This gear sits on the front end of a long shaft in a robot's forearm and passes its turn to a parallel side shaft in the wrist.

Requirements, measured forward from the front face of the shaft's last bearing:
- The shaft is 20 mm in diameter, ends at 18 mm, and has a keyseat 6 mm wide from 1 to 15 mm.
- The gear rests against that bearing's inner ring, whose face is 27 mm across. The outer ring turns at another speed.
- A neighbouring gear of similar size turns just behind, and its teeth end level with the bearing's face.
- The mating gear has 50 teeth of module 1.25, between 2 and 16 mm, at 68.75 mm centre distance. The ratio is 60:50.
- Torque is 15 Nm, peak 29 Nm, reversing, at up to 730 rpm in oil. Little backlash is wanted.
- 1,500 a year.

The ratio and the mating gear fix 60 teeth of module 1.25, with tips at 77.5 mm. The tooth force at peak is 29 Nm / 37.5 mm = 770 N over 14 mm of face. Case-hardened 16MnCr5 is chosen for wear under constant reversing. The teeth are hobbed and then ground, thinned by only 0.03 mm for play.

The rear end is a plain collar of 25 mm, chamfered to 24 mm where it touches the bearing. It bears on the inner ring alone and misses the outer one. The collar's 2 mm length also keeps these teeth clear of the gear behind.

In front, a boss of 32 mm carries the bore on for 2 mm, so the gear sits on the full 18 mm to the shaft's end. The bore is ground 0.035 mm smaller than its seat and shrunk on, which removes play between gear and shaft. A 6 mm keyway secures it. Its roof lies 12.8 mm from the axis, but the collar reaches only 12.5 mm, so the keyway slits the collar from end to end, and its roof meets the gear's rear face at a right angle. A cone that widened from 25 to 30 mm would instead meet the roof 0.2 to 0.5 mm from the bearing, in a sharp edge of 51 degrees that could chip once it is hard. The slit collar grips little, so the shrink fit holds by the 16 mm in front of it.

The part in FreeCAD (millimetres):

```python
"""Inner gear."""

import math
import FreeCAD as App
import Part
from FreeCAD import Vector

Z = Vector(0, 0, 1)
LEAD_IN = 0.5
LIGHT_PRESS = 0.011
D20 = 20 + LIGHT_PRESS  # bearing seat, k5
HUB_PRESS = 0.035
H20 = D20 - HUB_PRESS  # bore of the gear that is shrunk on that seat, R6
KEYSEAT, KEY_HIGH = 3.5, 6  # DIN 6885: depth in the shaft, and height
FINE_PLAY = 0.03
MODULE, TEETH = 1.25, 60
TIP = MODULE * (TEETH + 2)
KEYWAY = 6


def polar(r, angle):
    return Vector(r * math.cos(math.radians(angle)), r * math.sin(math.radians(angle)), 0)


def half_tooth(r):
    """Half the angle that an involute tooth of 20 degrees takes at radius r."""
    pressure = math.radians(20)
    base = MODULE * TEETH / 2 * math.cos(pressure)
    here = math.acos(min(base / r, 1))
    return (math.pi / 2 - FINE_PLAY / MODULE) / TEETH + math.tan(pressure) - pressure - math.tan(here) + here


def tooth_gaps(width):
    """What lies outside a spur gear's teeth; one tooth stands on +x."""
    top, root = TIP / 2 + 0.1, MODULE * (TEETH / 2 - 1.25)
    middle = (root + top) / 2

    def spot(k, side, r):
        return polar(r, 360 * k / TEETH + side * math.degrees(half_tooth(r)))

    edges = []
    for k in range(TEETH):
        edges += [
            Part.Arc(spot(k, -1, root), spot(k, -1, middle), spot(k, -1, top)).toShape(),
            Part.LineSegment(spot(k, -1, top), spot(k, 1, top)).toShape(),
            Part.Arc(spot(k, 1, top), spot(k, 1, middle), spot(k, 1, root)).toShape(),
            Part.LineSegment(spot(k, 1, root), spot(k + 1, -1, root)).toShape(),
        ]
    toothed = Part.Face(Part.Wire(edges)).extrude(Z * width)
    return Part.makeCylinder(top + 2, width).cut(toothed)


# The rear collar lies below the keyway's roof, so that the keyway slits it and leaves no sharp edge by the bearing
bore, rear, rim, front = H20 / 2, 25 / 2, TIP / 2, 32 / 2
start, end, length = 2, 16, 18

# Section (radius, height), with a lead-in on each square edge
section = [
    (bore + LEAD_IN, 0),
    (rear - LEAD_IN, 0),
    (rear, LEAD_IN),
    (rear, start),
    (rim - LEAD_IN, start),
    (rim, start + LEAD_IN),
    (rim, end - LEAD_IN),
    (rim - LEAD_IN, end),
    (front, end),
    (front, length - LEAD_IN),
    (front - LEAD_IN, length),
    (bore + LEAD_IN, length),
    (bore, length - LEAD_IN),
    (bore, LEAD_IN),
]
profile = Part.Face(Part.makePolygon([Vector(r, 0, z) for r, z in section + section[:1]]))
profile.rotate(Vector(0, 0, 0), Z, 180 / TEETH)  # the seam falls in a tooth gap
part = profile.revolve(Vector(0, 0, 0), Z, 360)

# Teeth
part = part.cut(tooth_gaps(end - start).translated(Z * start))

# Keyway
top = round(bore + KEY_HIGH - KEYSEAT + 0.3, 1)
part = part.cut(Part.makeBox(top, KEYWAY, length, Vector(0, -KEYWAY / 2, 0)))

result = part
Part.show(result)
```
